- Spreads the load of one levelling jack of a stone saw on a concrete floor that is not quite level.
- The jack is an upright M20 bolt. Its axis on the floor is the datum.
- The bolt is threaded through a plate whose underside is 75 mm above the floor. The bolt turns while it bears on this part and must not wander off it.
- The nearest other jack is 184 mm away.
- Load: saw and stone weigh 37.5 kN on twelve jacks, a mean of 3.1 kN. Allow 10 kN, since some jacks may hardly touch.
- Slurry runs over the floor.
- We need 480 a year.

Ten kilonewtons on a 100 mm square press on the concrete with 1 MPa, which an ordinary floor takes. A pad of that size also leaves 84 mm to its nearest neighbour.

I make it 38.1 mm thick. The bolt then stands free for only 45 mm between its seat and the plate above; on a 19 mm pad it would be 64 mm, and the machine would sway more on its jacks.

A drilled seat, 21 mm wide and 8 mm deep, keeps the M20 tip in place while it turns. The outline needs no accuracy, so S235 plate is cut by plasma, with 10 mm corner radii. The seat is the only drilled feature.

The part in CadQuery (millimetres):

```python
"""Foot pad."""

import cadquery as cq

IN = 25.4
FOOT_PAD = 100
FOOT_PAD_H = 1.5 * IN
FOOT_PAD_R = 10
DIMPLE = 21
DIMPLE_DEEP = 8

result = (
    cq.Workplane("XY")
    .rect(FOOT_PAD, FOOT_PAD)
    .extrude(FOOT_PAD_H)
    .edges("|Z")
    .fillet(FOOT_PAD_R)
    .faces(">Z")
    .workplane(origin=(0, 0, FOOT_PAD_H))
    .hole(DIMPLE, DIMPLE_DEEP)
)
```
